A lifting vehicle's screw jack pushes on its 10 mm steel floor plate with 10 kN lasting and 16 kN at peak, and two of these parts carry that thrust sideways to a pair of long ribs whose inner faces are 344 mm apart. Measured along the vehicle from the screw's axis, one lies 67 mm to the front and the other 95 mm to the rear, so the nearer takes up to 9.4 kN at mid-span; a gear of 118 mm diameter turns on the screw between them, and cables cross 55 mm above the plate. The floor plate and the long ribs are weldable steel, and the vehicle maker needs 200 pieces a year.

The part is a short beam between two ribs, so a plain flat bar on edge is enough. It is sawn from S355 bar, which welds well to plate and ribs and needs no other work; it is coated together with the chassis.

The length is 344 mm, to fit between the long ribs. At 50 mm high it stays under the cables, and height is what gives a beam its strength. At 8 mm thick its section modulus is 8 × 50² / 6 = 3,333 mm³, and the nearer rib has 9,400 × 344 / 4 = 808,000 N mm, so 243 MPa. That is about two thirds of S355's yield, even without the floor plate that is welded along its lower edge. The thin bar also leaves 4 mm between its face and the gear's teeth.

CAD program (FreeCAD, mm):

```python
"""Cross rib."""

import FreeCAD as App
import Part
from FreeCAD import Vector

RIB_T = 8
RIB_H = 50
RIB_X = 176

length = 2 * RIB_X - RIB_T

bar = Part.makeBox(length, RIB_T, RIB_H, Vector(-length / 2, -RIB_T / 2, 0))

result = bar
Part.show(result)
```
